An arm between the two blades of each switch pole carries the operator's pull to them. Positions are from the blades' pivot, shut: out towards the contact, and up.

- The blades close to 7.7 mm apart. Two pins, knurled to 9.3 mm, sit at 45 and 61 mm out, 11 mm up.
- Two clips of 4 mm wire pass through at 88 and 104 mm out, 31 mm up.
- An insulating crossbar seats square to a line rising at 40°, 159 mm out and 62 mm up. Its M6 screw is 11 mm to one side of the middle plane.
- The pull ring is 203 mm out, 100 mm up: 250 N in any direction in the plane, all on one arm if a pole sticks.
- Shut stop: the contact post's top, 73 to 127 mm out, 9 mm up.
- Open stop at 70°: the hinge post's edge, 27 mm out, up to 22.5 mm high. Below the pivot this edge has a notch, 6 mm deep from 26 to 19.5 mm down and sloping out to nothing at 10 mm down, with room for a stop when shut.
- 9,000 a year.

One flat piece can hold the pins, clips, crossbar and both stops. It is blanked from 3 mm steel, which leaves more than 2 mm to each blade, and zinc plated.

A 22 mm neck rises at 40° and ends in a bent tab with a 6.6 mm hole for the crossbar's screw. The neck also has an 8 mm hole.

Below the clip holes a toe lands flat on the contact post. A heel, mostly hidden between the blades, is shaped to lie flat on the hinge post's edge at 70°.

The narrowest section, about 17 mm, lies between the hollow above the toe and the step in the top edge. With 250 N acting 147 mm away it sees 37 N m / 145 mm³ = 255 MPa. That is too much for S235, hence S355.

Pin seats are reamed to 9 mm for the knurls. The clip holes are 5 mm.

The model, in build123d:

```python
"""Drive arm, shut: x and y from the blades' pivot, the contact toward -x; the pole's middle plane is at z = 1.5."""

from math import cos, radians, sin, tan
from build123d import *

M6_CLEAR = 6.6
STEEL_T, BEND_R = 3, 3  # thickness and inner bend radius
BEND_OUT = STEEL_T + BEND_R
POST_W = 54
CONTACT_POST_H = 59
PIVOT_H = 50
CORNER_R = 5
OPEN = 70
PINS = [(-61, 11), (-45, 11)]
PIN_SEAT = 9
ARM_Z = -STEEL_T / 2
CLIP_XS = (-104, -88)
CLIP_Y = 31
CLIP_HOLE = 5
ARM_LOW, ARM_TOP, ARM_STEP_X, STEP_LEAN, STEP_R, TAIL_TOP, TAIL_X = 23, 46, -73, 3, 4, 35.5, -36.5
STOP_X, STOP_Y, INSTEP_Y = -78, CONTACT_POST_H - PIVOT_H, 17.5  # shut stop: the arm's toe lands on top of the contact post
TOE_X, TOE_H, SOLE_L = -90, 4, 20
HEEL_YS, HEEL_LOW, HEEL_X, TAIL_LOW = (14, 24.5), -25, -44, -7  # open stop: its heel lands on the hinge post's edge
KNEE, SLANT, NECK_L, NECK_W = (-126, 34.5), 40, 43, 22
NECK_HOLE, NECK_HOLE_AT = 8, 16
TAB_SCREW, TAB_END = 11, 20  # from the pole's middle plane


def rounded(corners):
    """A face from corners (x, y, radius)."""
    with BuildSketch(mode=Mode.PRIVATE) as outline:
        with BuildLine():
            Polyline([c[:2] for c in corners], close=True)
        make_face()
        for x, y, radius in corners:
            if radius:
                fillet(outline.vertices().sort_by_distance((x, y, 0))[0], radius)
    face = outline.face()
    return face if face.normal_at().Z > 0 else -face


def flange(width, length):
    """The flat of a flange; y counts from the back of the web."""
    return rounded([(-width / 2, BEND_OUT, 0), (width / 2, BEND_OUT, 0),
                    (width / 2, length, CORNER_R), (-width / 2, length, CORNER_R)])


def bent_up(flat, width):
    """A flange and its bend, for an edge along x that faces -y."""
    with BuildPart(mode=Mode.PRIVATE) as bent:
        with BuildSketch(Plane.YZ):
            with Locations((0, BEND_OUT)):
                Circle(BEND_OUT)
                Circle(BEND_R, mode=Mode.SUBTRACT)
            Rectangle(BEND_OUT, BEND_OUT, align=(Align.MAX, Align.MIN), mode=Mode.INTERSECT)
        extrude(amount=width / 2, both=True)
        with BuildSketch(Plane.XZ.offset(BEND_R)):
            add(flat)
        extrude(amount=STEEL_T)
    return bent.part


def on_neck(along, across=0):
    """A point on the arm's slanted neck, from the knee."""
    a = radians(SLANT)
    return KNEE[0] - along * cos(a) + across * sin(a), KNEE[1] + along * sin(a) + across * cos(a)


def on_heel(y):
    """The point of the arm that meets the hinge post's edge, y above the pivot, when the knife is open."""
    a = radians(OPEN)
    return -POST_W / 2 * cos(a) - y * sin(a), -POST_W / 2 * sin(a) + y * cos(a)


def arm_corners(neck_end, end_r=0):
    def neck_edge(across, y):
        x0, y0 = on_neck(0, across)
        return x0 + (y0 - y) / tan(radians(SLANT)), y

    w, (tip, root) = NECK_W / 2, map(on_heel, HEEL_YS)
    toe = [(STOP_X, ARM_LOW, 3), (STOP_X, INSTEP_Y, 3), (TOE_X, STOP_Y + TOE_H, 1.5), (TOE_X, STOP_Y, 1.5), (TOE_X + SOLE_L, STOP_Y, 3)]
    heel = [(HEEL_X, HEEL_LOW, 5), (tip[0], HEEL_LOW, 1.5), (*tip, 1.5), (*root, 3), (TAIL_X, TAIL_LOW, 5)]
    return [(*on_neck(neck_end, w), end_r), (*on_neck(neck_end, -w), end_r), (*neck_edge(-w, ARM_LOW), 3), *toe, *heel,
            (TAIL_X, TAIL_TOP, 5), (ARM_STEP_X + STEP_LEAN, TAIL_TOP, STEP_R), (ARM_STEP_X, ARM_TOP, STEP_R), (*neck_edge(w, ARM_TOP), 3)]


NECK = (-cos(radians(SLANT)), sin(radians(SLANT)), 0)
TAB_L = TAB_END + ARM_Z + STEEL_T
TAB_HOLE = (*on_neck(NECK_L), -TAB_SCREW - ARM_Z)

outline = rounded(arm_corners(NECK_L - BEND_OUT))
tab = bent_up(flange(NECK_W, TAB_L), NECK_W)
with BuildPart() as arm:
    extrude(outline, STEEL_T)
    with Locations(PINS):
        Hole(PIN_SEAT / 2)
    with Locations([(x, CLIP_Y) for x in CLIP_XS]):
        Hole(CLIP_HOLE / 2)
    with Locations(on_neck(NECK_L - NECK_HOLE_AT)):
        Hole(NECK_HOLE / 2)
    with Locations(Pos(*on_neck(NECK_L - BEND_OUT), STEEL_T) * Rot(0, 0, -90 - SLANT) * Rot(0, 180, 0)):
        add(tab)
    with Locations(Plane(TAB_HOLE, z_dir=NECK)):
        Hole(M6_CLEAR / 2, STEEL_T)

result = arm.part
```
